Wanted: a cover for a cable channel on a moving arm, to be opened by hand whenever a cable is changed.
- The PVC channel is 900 mm long and 60 mm wide. Depths are from its floor.
- Up to 47.9 mm its sides are full width. Above that they step in to 56.8 mm across, with an undercut 55.4 mm across from 47.9 to 51.1 mm. The walls end at 58 mm.
- Frames stand against both ends of the channel, as high as the finished duct, 60 mm.
- The cover must not slide out, rattle off when the arm meets its buffers, or stand proud of the channel's sides.
- No loose fasteners.
- Indoors, 60 a year; no tooling can be bought.

The channel's undercut asks for a snap-on lid, and the trunking's own extruded PVC lid has the right section. It only has to be sawn.

Its top is 2 mm thick and rests on the walls at 58 mm. Two skirts, 12 mm deep and 1.5 thick, fill the steps in the channel's sides, so the outside stays flush at 60 mm.

Inside each skirt a barb rises to 0.7 mm over 3 mm. The slope spreads the skirt as the lid is pushed on; its square back then hooks under the step.

The length is 899 mm. That leaves 0.5 mm to the frame at each end, enough to drop it in, while the frames keep it from sliding.

The part in build123d (millimetres):

```python
"""Outer duct lid."""

from build123d import *

CLEAR = {4: 4.5, 5: 5.5, 6: 6.6, 8: 9, 10: 11, 12: 13.5, 16: 17.5}
DUCT, DUCT_WALL, LID_SKIRT = 60, 2, 12
LID_SKIRT_T = 1.5
LID_BARB = 0.7
LID_BARB_L = 3
LID_END_PLAY = 0.5
OUTER_DUCT = (400, 900)
X = Vector(1, 0, 0)
Y = Vector(0, 1, 0)


def facing(point, way):
    """The place of something at a point, with its own z along the way."""
    return Plane(origin=point, z_dir=way).location


def holes(d, points, depth=None):
    with Locations(*points):
        Hole(d / 2, depth)


def lid_section():
    side, seam, inside = DUCT / 2, DUCT - LID_SKIRT, DUCT / 2 - LID_SKIRT_T
    half = [(DUCT, side), (seam, side), (seam, inside), (seam + LID_BARB_L, inside - LID_BARB), (seam + LID_BARB_L, inside), (DUCT - DUCT_WALL, inside)]
    return half + [(y, -z) for y, z in half[::-1]]


def lid_span(duct):
    return LID_END_PLAY, duct[1] - LID_END_PLAY


section = lid_section()
span = lid_span(OUTER_DUCT)
screws = ()

with BuildPart() as piece:
    with BuildSketch(Plane.YZ.offset(span[0])):
        Polygon(*section, align=None)
    extrude(amount=span[1] - span[0], dir=X)
    if screws:
        holes(CLEAR[4], [facing((x, 0, 0), Y) for x in screws])

result = piece.part
```
